This gear is also the crank for two legs of a toy, one on each face of a flat case. A 16-tooth gear of module 1 drives it from 18 mm away, at a ratio of 16:20. The case's plates are 5.4 mm apart and 2.5 mm thick, and nothing else carries the gear: it must run in the plates. Each leg's rod turns on a peg with a 3.4 mm shank, 7.5 mm long, pushed in by a child at 5.3 mm from the axis; the two pegs are half a turn apart. The rod lies flat, 0.4 mm off the plate. If a leg is held, the torque reaches 81 mN·m. It turns at about 90 rpm, dry. Output: 800,000 a year.

The gear needs a bearing and a crank pin on both faces. If the journal were smaller than the crank circle, the pegs would foul the plate. The hub must hold 2 × 5.3 + 3.4 = 14 mm, so I make it 16 mm and let it turn in a large hole in each plate. With the gear centred it stands 0.2 mm proud, and the rod runs on it. The gear also has 0.2 mm of end play each way, (5.4 - 5)/2, so a rod that presses inward can bring the hub flush and rub on the plate as well.

Twenty module 1 teeth, 5 mm wide, carry 81/10 = 8.1 N, so moulded ABS does. Two peg holes go right through, and the legs use one each from opposite faces. Three crush ribs in each hole grip the peg 0.1 mm tight in spite of moulding scatter.

Pockets down to a 1.4 mm web keep the walls even. Two other holes are half closed, so no peg goes into them. The hub's middle is sunk 0.7 mm, which keeps the gate's scar clear of the rod.

The part in FreeCAD (millimetres):

```python
"""Crank gear."""

import FreeCAD as App
import Part
from FreeCAD import Vector
from math import acos, cos, pi, radians, sin, sqrt, tan

DRAFT = 1
PLAY = 0.2  # the hub stands this far proud of each plate
LEAD_IN = 0.3
TIGHT = 0.1
HOLE_PLAY = 0.1
CRUSH_RIBS, CRUSH_LAND, CRUSH_LEAD = 3, 0.06, 0.4
CRANK_R = 5.3
CASE_GAP = 5.4
PLATE_T = 2.5
PUSH_D = 3.4  # the pegs' shanks
SIDE_MODULE = 1
CRANK_TEETH = 20
SIDE_FACE = 5
SIDE_BACKLASH = 0.15
CRANK_HUB_D = 16
CRANK_RING_D = 13.6
WEB_T = 1.4
SIDE_HOLE_R, SIDE_HOLE_D, CENTRE_HOLE_D = 4.4, 3.2, 2.4
HUB_SINK = 0.7
PLATE_IN = CASE_GAP / 2
PLATE_OUT = PLATE_IN + PLATE_T
HUB_OUT = PLATE_OUT + PLAY
ORIGIN, Z_AXIS = Vector(0, 0, 0), Vector(0, 0, 1)


def teeth(module, count, backlash, z):
    """Outline of a 20 degree involute gear with a tooth on +X, drawn in by the draft at height z."""
    inset = z * tan(radians(DRAFT / 2))
    pitch = module * count / 2
    base, tip, root = pitch * cos(radians(20)), pitch + module - inset, pitch - 1.25 * module - inset
    involute = lambda r: tan(acos(base / r)) - acos(base / r)
    # an involute's parallel is the same involute, turned
    half = lambda r: ((pi * module / 2 - backlash) / (2 * pitch) + involute(pitch) - involute(max(r, base))
                      - inset / min(r, base))
    at = lambda r, angle: Vector(r * cos(angle), r * sin(angle), z)
    step = 2 * pi / count
    flank = (base, (base + tip) / 2, tip)
    edges = []
    for a in (k * step for k in range(count)):
        low = [at(r, a - half(r)) for r in flank]
        high = [at(r, a + half(r)) for r in reversed(flank)]
        root_low, root_high = at(root, a - half(root)), at(root, a + half(root))
        edges += [
            Part.LineSegment(root_low, low[0]).toShape(),
            Part.Arc(*low).toShape(),
            Part.LineSegment(low[-1], high[0]).toShape(),
            Part.Arc(*high).toShape(),
            Part.LineSegment(high[-1], root_high).toShape(),
            Part.LineSegment(root_high, at(root, a + step - half(root))).toShape(),
        ]
    return Part.Wire(edges)


def taper(d, length, angle=DRAFT / 2):
    """A round boss or hole with draft: d across at Z = 0, and narrower toward Z = length."""
    return Part.makeCone(d / 2, d / 2 - length * tan(radians(angle)), length)


def seat(d, depth):
    """A push fit's hole for a pin of d, from Z = 0 to its mouth at Z = depth; its crush ribs slope away at the mouth."""
    crest, lead = (d - TIGHT) / 2, depth - CRUSH_LEAD
    x = crest - CRUSH_LAND / 2
    wedge = Part.makePolygon([Vector(x, 0, 0), Vector(x + 0.5, -0.5, 0), Vector(x + 0.5, 0.5, 0), Vector(x, 0, 0)])
    rib = Part.Face(wedge).extrude(Vector(0, 0, depth))
    hole = taper(d + HOLE_PLAY, depth, -DRAFT / 2)
    hole = hole.cut([rib.rotated(ORIGIN, Z_AXIS, k * 360 / CRUSH_RIBS) for k in range(CRUSH_RIBS)])
    core = Part.makeCylinder(crest, lead)
    mouth = Part.makeCone(crest, d / 2 + 0.15, CRUSH_LEAD, Vector(0, 0, lead))
    return hole.multiFuse([core, mouth]).removeSplitter()


def rounded(corners, arcs, r, z):
    """Outline at height z with corners of radius r about the given points.

    Each arc between them is given by its centre and by 1 if it bulges out, or -1 if it bulges in.
    """
    out = lambda p, centre, side: (p - centre).normalize() * side
    edges = []
    for i, (centre, side) in enumerate(arcs):
        j = (i + 1) % len(arcs)
        start, end = corners[i], corners[j]
        a, b, c = out(start, centre, side), out(end, centre, side), out(end, *arcs[j])
        radius = (start - centre).Length + side * r
        middle = centre + (a + b).normalize() * (side * radius)
        edges.append(Part.Arc(start + a * r, middle, end + b * r).toShape())
        edges.append(Part.Arc(end + b * r, end + (b + c).normalize() * r, end + c * r).toShape())
    wire = Part.Wire(edges)
    wire.translate(Vector(0, 0, z))
    return wire


def meet(r1, distance, r2):
    """Where a circle of r1 meets one of r2 at this distance: along and across the line of centres."""
    along = (r1**2 + distance**2 - r2**2) / (2 * distance)
    return along, sqrt(r1**2 - along**2)


def side_hole(z):
    """Outline of the side hole at height z, with its draft."""
    grow = z * tan(radians(DRAFT / 2))
    r, flat = SIDE_HOLE_D / 2 + grow, SIDE_HOLE_R - 0.5 - grow
    x = sqrt(r**2 - (SIDE_HOLE_R - flat)**2)
    right, left = Vector(x, flat, z), Vector(-x, flat, z)
    return Part.Wire([
        Part.Arc(right, Vector(0, SIDE_HOLE_R + r, z), left).toShape(),
        Part.LineSegment(left, right).toShape(),
    ])


ROUND = 0.6
ring, boss, centre_boss = CRANK_RING_D / 2 - ROUND, 2.7 + ROUND, 2.3 + ROUND
peg, side = Vector(CRANK_R, 0, 0), Vector(0, SIDE_HOLE_R, 0)

# pockets between the ring and the bosses
x, y = meet(ring, CRANK_R, boss)
ring_peg = Vector(x, y, 0)
y, x = meet(ring, SIDE_HOLE_R, boss)
ring_side = Vector(x, y, 0)
y, x = meet(centre_boss, SIDE_HOLE_R, boss)
centre_side = Vector(x, y, 0)
x, y = meet(centre_boss, CRANK_R, boss)
centre_peg = Vector(x, y, 0)
corners = [ring_peg, ring_side, centre_side, centre_peg]
arcs = [(ORIGIN, 1), (side, -1), (ORIGIN, -1), (peg, -1)]
pocket = Part.makeLoft([
    rounded(corners, arcs, ROUND, WEB_T / 2),
    rounded(corners, arcs, ROUND + HUB_OUT * tan(radians(DRAFT)), WEB_T / 2 + HUB_OUT),
], True, True)
pockets = [pocket, pocket.mirror(ORIGIN, Vector(1, 0, 0))]
pockets += [p.rotated(ORIGIN, Z_AXIS, 180) for p in pockets]

gear = Part.makeLoft([teeth(SIDE_MODULE, CRANK_TEETH, SIDE_BACKLASH, z) for z in (0, SIDE_FACE / 2)], True, True)
hub = taper(CRANK_HUB_D, HUB_OUT - SIDE_FACE / 2)
hub = hub.makeChamfer(LEAD_IN, [max(hub.Edges, key=lambda e: e.CenterOfMass.z)])
gear = gear.fuse(hub.translated(Vector(0, 0, SIDE_FACE / 2))).removeSplitter()
gear = gear.cut(pockets)

# the rod runs on rim and peg bosses; the gate's scar lies below them
x, y = ring_peg.x, ring_peg.y
corners = [Vector(x, y, 0), Vector(-x, y, 0), Vector(-x, -y, 0), Vector(x, -y, 0)]
arcs = [(ORIGIN, 1), (-peg, -1), (ORIGIN, 1), (peg, -1)]
sink = Part.Face(rounded(corners, arcs, ROUND, HUB_OUT)).extrude(Vector(0, 0, -HUB_SINK))
gear = gear.cut(sink)

peg_hole = seat(PUSH_D, HUB_OUT).translated(Vector(-CRANK_R, 0, 0))
gear = gear.cut([peg_hole, peg_hole.rotated(ORIGIN, Z_AXIS, 180)])
gear = gear.cut(taper(CENTRE_HOLE_D, HUB_OUT, -DRAFT / 2))

# half closed, so that no peg goes into the wrong pair
hole = Part.makeLoft([side_hole(0), side_hole(HUB_OUT)], True, True)
gear = gear.cut([hole, hole.rotated(ORIGIN, Z_AXIS, 180)])

result = gear.fuse(gear.mirror(ORIGIN, Z_AXIS)).removeSplitter()
Part.show(result)
```
